General-purpose finger for a parallel gripper, changed by the user by hand with one key. Heights are from the jaw's top face, x from the plane where the two jaws meet.

- Jaw top: 26 mm along x, 21.6 mm wide.
- A fixed 4 mm m6 pin at x 8.5 stands 4 mm high. Putting the finger on must not need force, because the guides below are delicate.
- An M3 screw at x 19 has a 7 mm head and a 4 mm shoulder, 6 mm long. The jaw's seat accepts up to 2.4 mm of that shoulder.
- A rubber facing, 10 x 22 x 1 mm, is bonded on between heights 46 and 56 mm, with its gripping face at x 0.
- The jaws must butt before the fingers' feet touch.
- Load: 103 N outward at a height of 51 mm, when one finger jams.
- Dry indoor use. Yearly need: 1,000.

Stiffness at the tip matters more than strength. The shank is 9.5 mm thick and 22 mm wide. At a working grip of 35 N it bends by about 0.01 mm. In a jam the foot across the screw's counterbore sees 103 × 51/(14.5 × 7.5²/6) = 39 MPa. 6061-T6 is ample.

The whole profile is milled with the finger on its side, so the seat and the face behind the rubber come from one cut. The tip stands back 1 mm for the rubber, and tapers outside to reach between parts. The foot starts at x 0.2 and so can't hold the jaws apart.

The shank ends at x 13.5, which leaves the screw's head and key free beside it. The head sinks 3.2 mm into the 7.5 mm foot. That leaves 4.3 mm for the shoulder, and 1.7 mm of it enters the jaw and clocks the finger. The pin's hole is 4.02 mm, so the finger slips on.

The part in CadQuery (millimetres):

```python
"""Finger."""

from math import radians, tan
import cadquery as cq

COUNTERBORE = {2: 4.2, 2.5: 5.5, 3: 6, 4: 7.5}
REAM_RUNOUT = 0.6
DRILL_POINT = 140
EDGE = 0.5
DOWEL_SPARE = 0.5  # room beyond a dowel's free end
SEAM = 0.2  # the foot stands back so far from the plane where the jaws meet
JAW_L = 26
FINGER_H, FINGER_W = 56.5, 22
FOOT_T = 7.5
SHANK_IN, SHANK_OUT = 4, 13.5
TIP_H, TIP_T, TAPER_H = 10.5, 6, 14
FINGER_FILLET = 1.6
FACING_T = 1
FINGER_OUTLINE = [(SEAM, 0, 0), (JAW_L, 0, 0), (JAW_L, FOOT_T, 0.5), (SHANK_OUT, FOOT_T, FINGER_FILLET),
                  (SHANK_OUT, FINGER_H - TAPER_H, 10), (TIP_T, FINGER_H, 1), (FACING_T, FINGER_H, EDGE), (FACING_T, FINGER_H - TIP_H, 0),
                  (SHANK_IN, FINGER_H - TIP_H, FINGER_FILLET), (SHANK_IN, FOOT_T, FINGER_FILLET), (SEAM, FOOT_T, 0)]
FINGER_DOWEL, FINGER_DOWEL_X = 4, 8.5
FINGER_SCREW_X = 19
FINGER_DOWEL_L, FINGER_SCREW_SINK = 8, 3.2
FINGER_DOWEL_HOLE = FINGER_DOWEL + 0.02  # the finger slips on and off its m6 pin with no load on the ball guides
SHOULDER_D = 4


def draw(corners, width):
    """A bar of the given width through corners (x, z, radius), each rounded by its radius."""
    bar = cq.Workplane("XZ").polyline([corner[:2] for corner in corners]).close().extrude(width / 2, both=True)
    for x, z, radius in corners:
        if radius:
            bar = bar.edges("|Y").edges(cq.selectors.NearestToPointSelector((x, 0, z))).fillet(radius)
    return bar


def point_length(d):
    """The height of a drill's cone."""
    return d / 2 / tan(radians(DRILL_POINT / 2))


def ream_drill(d):
    """The drill that goes before a reamer."""
    return round(d - 0.2, 1)


def stepped_hole(d, depth, drill, drill_depth):
    """The room of a blind hole under z = 0: finished to depth, drilled further."""
    return (
        cq.Workplane("XZ")
        .polyline([(0, 0), (0, -drill_depth - point_length(drill)), (drill / 2, -drill_depth), (drill / 2, -depth),
                   (d / 2, -depth), (d / 2, 0)])
        .close()
        .revolve(360, (0, 0, 0), (0, 1, 0))
    )


def reamed_hole(d, depth):
    return stepped_hole(d, depth, ream_drill(d), depth + REAM_RUNOUT)


dowel_seat = reamed_hole(FINGER_DOWEL_HOLE, FINGER_DOWEL_L / 2 + DOWEL_SPARE)
finger = draw(FINGER_OUTLINE, FINGER_W)
# Shoulder screw and dowel to the jaw
finger = (
    finger.copyWorkplane(cq.Workplane("XY", origin=(0, 0, FOOT_T)))
    .pushPoints([(FINGER_SCREW_X, 0)])
    .cboreHole(SHOULDER_D, COUNTERBORE[SHOULDER_D], FINGER_SCREW_SINK, FOOT_T)
)
finger = finger.cut(dowel_seat.rotate((0, 0, 0), (1, 0, 0), 180).translate((FINGER_DOWEL_X, 0, 0)))

result = finger
```
